- Front end of a 750 W servo motor: it fixes the motor to the machine and holds the shaft's front bearing and seal. Datum: mounting face, z to the rear, in mm.
- Machine: 80 square frame; pilot 70 h7, standing 3 forward; four M6 screws on a 90 circle at 45°, heads 10 across, put in from behind.
- Shaft seal: 35 outside, z -2.5 to 2.5.
- Wave washer: 39 to 46 across, z 4 to 5.5.
- Bearing: 47 x 14, z 5.5 to 19.5, must slide.
- Motor housing: joint at z 20, bore 74.9, sealed by an O-ring of 1.5 cord; four M4 screws at (±36, ±22.5), tips at z 12.2.
- Potted winding inside: 68.8 across, its face sloping from z 18.4 at the rim to 20.7 at its 45 bore; steel core from z 25.5.
- Loads: 434 N radial at the bearing, 7.2 N m about the axis.
- Water jets; about 100 °C.
- 20,000 a year.

The flange joins a square frame to several round seats on one axis. At 20,000 a year I die-cast it in A380 and turn only the seats and joint faces, from 0.5 mm of stock.

The plate is 8 mm thick. Behind it, the corners are cut back to 26.5 mm from the axis, which clears the M6 heads, whose edges come to 26.8.

A 1.5 mm web parts the seal from the wave washer. The bearing sits in a hub 54 mm across with 3.5 mm of wall; 434 N over 47 x 14 mm is only 0.7 MPa. Its seat is 47 H7, so the outer ring can slide.

The spigot is 74.85 mm across and 5 long. Its O-ring groove lies at the joint, so 2.6 mm of plain land centres the housing before the ring is squeezed. Inside it is 69.8 mm at the mouth, and it stays clear of the winding further in. Core pins thin the corners, and the M4 threads are 10 mm deep.

The model, in FreeCAD:

```python
"""Front flange."""

import FreeCAD as App
import Part
from FreeCAD import Vector
import math

FRAME = 80
HALF = FRAME / 2
CORNER_D = 106
BOLT_CIRCLE = 90
BOLT_HOLE = 6.6
PILOT_D = 69.98
PILOT_H = 3
PLATE_T = 8
FACE_CHAMFER = 0.7
CORNER_R = 2
FACE_GROOVE = (47, 62)
FLANGE_END = 20
CHANNEL = 26.5  # from the axis to the walls of the corner channels
CHANNEL_R = 5
EDGE = 2
TIE_AT = (36, 22.5)
STOCK = 0.5  # cast on where a face is machined
LEAD_IN = 0.4
ROOT_R = 0.4
PITCH = {2.5: 0.45, 3: 0.5, 4: 0.7, 6: 1, 8: 1, 10: 1}
STATOR_D = 75
SHRINK = 0.1  # the housing goes on at 160 C; at 110 C it is still 0.02 tight and holds 60 N m
HOUSING_BORE = STATOR_D - SHRINK
SPIGOT_PLAY = 0.05
SPIGOT_L = 5  # 2.6 of plain land centres it before its O-ring is squeezed
SPIGOT_BORE = 69.8
GROOVE_W = 2
GROOVE_DEPTH = 1.17
GROOVE_AT = GROOVE_W / 2  # from the joint face to the middle of the groove
TIE_TAP = 10
CORE_PIN = (5.6, 4.4)  # at its mouth, at its tip
CORE_PIN_AT = (22.2, 35.5)
CORE_PIN_L = (17, 30)  # only the first is used in this part
FRONT_BEARING = (20, 47, 14)  # 6204
SEAL = (20, 35, 5)
SEAL_Z = -2.5
WAVE_Z = 4
FRONT_HUB = (54, 19)  # diameter, end
FRONT_OPENING = 27


def outline(points, origin=Vector(0, 0, 0), up=Vector(0, 1, 0)):
    """A closed outline through (x, y) or (x, y, corner radius)."""
    corners = [origin + Vector(1, 0, 0) * p[0] + up * p[1] for p in points]
    count = len(points)
    bends = []
    for k, corner in enumerate(corners):
        if len(points[k]) == 2:
            bends.append((corner,))
            continue
        radius = points[k][2]
        back = (corners[k - 1] - corner).normalize()
        ahead = (corners[(k + 1) % count] - corner).normalize()
        inward = (back + ahead).normalize()
        angle = back.getAngle(ahead) / 2
        reach = radius / math.tan(angle)
        bends.append((corner + back * reach,
                      corner + inward * (radius / math.sin(angle) - radius),
                      corner + ahead * reach))
    edges = []
    for k, bend in enumerate(bends):
        if len(bend) == 3:
            edges.append(Part.Arc(*bend).toShape())
        edges.append(Part.LineSegment(bend[-1], bends[(k + 1) % count][0]).toShape())
    return Part.Wire(edges)


def turned(points):
    """The solid turned about z from a half section of (diameter, z) or (diameter, z, corner radius)."""
    section = outline([(p[0] / 2, *p[1:]) for p in points], up=Vector(0, 0, 1))
    return Part.Face(section).revolve(Vector(0, 0, 0), Vector(0, 0, 1), 360)


def both_sides(points):
    return points + [(p[0], -p[1], *p[2:]) for p in points[::-1]]


def four(at):
    return [(sx * at[0], sy * at[1]) for sx, sy in ((1, 1), (-1, 1), (-1, -1), (1, -1))]


def polar(circle, count, start=0):
    angles = [math.radians(start + k * 360 / count) for k in range(count)]
    return [(circle / 2 * math.cos(a), circle / 2 * math.sin(a)) for a in angles]


def drilled(thread, depth, run_out=3):
    """Depth of the hole for a thread of that depth; the run-out is in pitches."""
    return depth + run_out * PITCH[thread]


def tapped_hole(thread, depth, run_out=3):
    """A blind tapped hole that opens at z = 0 and runs toward -z."""
    core, floor = thread - PITCH[thread], -drilled(thread, depth, run_out)
    return turned([(0, 0), (thread, 0), (thread, -depth), (core, -depth), (core, floor),
                   (0, floor - core / 2 * math.tan(math.radians(31)))])


def plate_section(z, inset=0):
    """The square with its corners cut to a circle and rounded; the inset moves all its sides inward."""
    axis = Vector(0, 0, 1)
    half, circle, radius = HALF - inset, CORNER_D / 2 - inset, CORNER_R - inset
    x = HALF - CORNER_R
    y = math.sqrt((CORNER_D / 2 - CORNER_R) ** 2 - x ** 2)
    angle = math.degrees(math.atan2(y, x))
    edges = []
    for quarter in (0, 90, 180, 270):
        turn = App.Rotation(axis, quarter)
        for centre, r, start, end in ((Vector(x, y, z), radius, 0, angle),
                                      (Vector(0, 0, z), circle, angle, 90 - angle),
                                      (Vector(y, x, z), radius, 90 - angle, 90)):
            edges.append(Part.makeCircle(r, turn.multVec(centre), axis, quarter + start, quarter + end))
        edges.append(Part.makeLine(turn.multVec(Vector(y, half, z)), turn.multVec(Vector(-y, half, z))))
    return Part.Wire(edges)


def body_section(z, inset=0):
    """The square with its four corner channels and chamfered edges; the inset moves all its sides inward."""
    half, wall = HALF - inset, CHANNEL - inset
    edge = EDGE - (2 - math.sqrt(2)) * inset
    quarter = [(half, wall - edge), (half - edge, wall), (wall, wall, CHANNEL_R + inset),
               (wall, half - edge), (wall - edge, half)]
    upper = quarter + [(-p[0], *p[1:]) for p in quarter[::-1]]
    return outline(both_sides(upper), Vector(0, 0, z))


BOLTS = polar(BOLT_CIRCLE, 4, 45)


def spigot(bore, face, way):
    """The turned outline of a spigot, from its end to the rim of the joint face; way is the side to which it stands."""
    d, end = bore - SPIGOT_PLAY, face + way * SPIGOT_L
    return [(d - 2 * LEAD_IN, end), (d, end - way * LEAD_IN), (d, face), (CORNER_D, face)]


def cast_spigot(diameter, face, way, length):
    """The same as cast: with stock all round, draft, and a radius at its root."""
    d, skin = diameter + 2 * STOCK, face + way * STOCK
    return [(d, face + way * length), (d + 0.2, skin, 0.6), (d + 1.5, skin), (d + 1.5, face), (0, face), (0, face + way * length)]


def spigot_waste(bore, face, way):
    points = spigot(bore, face, way)
    return turned(points + [(CORNER_D, points[0][1])])


def seal_groove(bore, face, way):
    middle = face + way * GROOVE_AT
    root = bore - 2 * GROOVE_DEPTH
    return turned([(root, middle - GROOVE_W / 2), (bore, middle - GROOVE_W / 2), (bore, middle + GROOVE_W / 2), (root, middle + GROOVE_W / 2)])


def bore_waste(points):
    return turned([(0, points[0][1])] + points + [(0, points[-1][1])])


FRONT_SEAT = [(FRONT_BEARING[1] + 1.02, FRONT_HUB[1]), (FRONT_BEARING[1] + 0.02, FRONT_HUB[1] - 0.8),
              (FRONT_BEARING[1] + 0.02, WAVE_Z, ROOT_R), (FRONT_OPENING, WAVE_Z)]
SEAL_SEAT = [(SEAL[1] + 1, -PILOT_H), (SEAL[1], -PILOT_H + 0.5), (SEAL[1], SEAL_Z + SEAL[2], ROOT_R), (FRONT_OPENING, SEAL_Z + SEAL[2])]
PILOT = [(PILOT_D - 2 * LEAD_IN, -PILOT_H), (PILOT_D, -PILOT_H + LEAD_IN), (PILOT_D, 0, ROOT_R), (CORNER_D + 2, 0)]


def flange_casting():
    end, floor = FLANGE_END + SPIGOT_L, WAVE_Z + STOCK
    draft = math.radians(1)
    lean = math.tan(draft)

    # the plate leans in toward its chamfered front face, the body toward the joint face
    bevel = FACE_CHAMFER + STOCK
    front, joint = -STOCK, FLANGE_END + STOCK
    shoulder = front + bevel * math.cos(draft)
    plate = Part.makeLoft([plate_section(front, (PLATE_T - front) * lean + bevel),
                           plate_section(shoulder, (PLATE_T - shoulder) * lean),
                           plate_section(PLATE_T)], True, True)
    body = Part.makeLoft([body_section(PLATE_T), body_section(joint, (joint - PLATE_T) * lean)], True, True)
    casting = plate.fuse(body)
    casting = casting.fuse(turned(cast_spigot(PILOT_D, 0, -1, PILOT_H)))
    casting = casting.fuse(turned(cast_spigot(HOUSING_BORE, FLANGE_END, 1, SPIGOT_L)))

    inner, outer = FACE_GROOVE
    casting = casting.cut(turned([(inner, -PILOT_H), (inner + 2, 0, 1), (outer - 2, 0, 1), (outer, -PILOT_H)]))
    casting = casting.cut(turned([
        (0, -PILOT_H), (SEAL[1] - 2 * STOCK, -PILOT_H), (SEAL[1] - 1.6, SEAL_Z + SEAL[2] - STOCK, 0.8), (FRONT_OPENING, SEAL_Z + SEAL[2] - STOCK),
        (FRONT_OPENING, floor), (FRONT_BEARING[1] - 2.2, floor, 1), (FRONT_BEARING[1] - 2 * STOCK, FRONT_HUB[1]), FRONT_HUB,
        (FRONT_HUB[0] + 1.4, floor, 1.5), (SPIGOT_BORE - 1.6, floor, 1.5), (SPIGOT_BORE, end), (0, end)]))

    for x, y in BOLTS:
        casting = casting.cut(Part.makeCone(BOLT_HOLE / 2 - 0.3, BOLT_HOLE / 2 - 0.7, PLATE_T + STOCK, Vector(x, y, -STOCK)))
    for x, y in four(TIE_AT):
        casting = casting.cut(Part.makeCone(1.25, 1.55, 14, Vector(x, y, joint - 14)))
    for x, y in four(CORE_PIN_AT):
        casting = casting.cut(Part.makeCone(CORE_PIN[1] / 2, CORE_PIN[0] / 2, CORE_PIN_L[0], Vector(x, y, joint - CORE_PIN_L[0])))
    return casting.removeSplitter()


flange = flange_casting()
flange = flange.cut(turned(PILOT + [(CORNER_D + 2, -PILOT_H)]))
flange = flange.cut(spigot_waste(HOUSING_BORE, FLANGE_END, 1))
flange = flange.cut(seal_groove(HOUSING_BORE, FLANGE_END, 1))
flange = flange.cut(bore_waste(FRONT_SEAT))
flange = flange.cut(bore_waste(SEAL_SEAT))
for x, y in BOLTS:
    flange = flange.cut(Part.makeCylinder(BOLT_HOLE / 2, PLATE_T, Vector(x, y, 0)))
tie_hole = tapped_hole(4, TIE_TAP)
for x, y in four(TIE_AT):
    flange = flange.cut(tie_hole.translated(Vector(x, y, FLANGE_END)))

result = flange.removeSplitter()
Part.show(result)
```
